Splash water must not get under the cover of a robot joint, where the electronics are. All sizes refer to the plane of the housing's rim.
- The rim is the end of a tube, Ø122 outside and Ø114 inside, cut at 25° to square, so it is an oval.
- The cover's edge is about 2.5 mm wide and flush with the tube's outside. It stops 1.36 mm above the rim on hard seats, whatever the screws do.
- Three M3 screws hold the plastic cover down, so the seal may push back only lightly.
- The cover comes off for service, and the seal should stay with the housing.
- IP54, indoors.
- 1,800 a year.

The gap is fixed at 1.36 mm, so thickness sets the squeeze. Closed-cell foam 2 mm thick is pressed by 0.64 mm, or 32%. That takes up unevenness in a cast rim and a moulded edge, and loads the screws far less than solid rubber would.

A tube of Ø122 cut at 25° gives an oval of 134.6 x 122 mm, and the gasket follows it outside. It is 3 mm wide: 0.5 mm more than the cover's edge, and 1 mm short of the rim's inner edge at the narrowest place, so nothing hangs into the housing.

It is die cut from sheet as one closed ring, so there is no joint that could leak. Adhesive on the housing's side keeps it in place when the cover comes off.

The model, in CadQuery:

```python
"""Gasket large, drawn flat and not yet pressed. z = 0 is the plane of the housing's rim, with the adhesive; z points square to it, toward the cover, and x along the oval's length.
The axes named under Large are the joint's, not the gasket's."""

import math
import cadquery as cq

GASKET_THICK = 2
GASKET_WIDE = 3


class Large:
    """J1 to J3. z runs along the joint's axis toward the cap, x along the branch; the two cross at the origin."""

    r = 61
    slope = 25  # the cap's seat: angle


def gasket_axes(s):
    return s.r / math.cos(math.radians(s.slope)), s.r


s = Large

long, short = gasket_axes(s)
result = (
    cq.Workplane("XY")
    .ellipse(long, short)
    .ellipse(long - GASKET_WIDE, short - GASKET_WIDE)
    .extrude(GASKET_THICK)
)
```
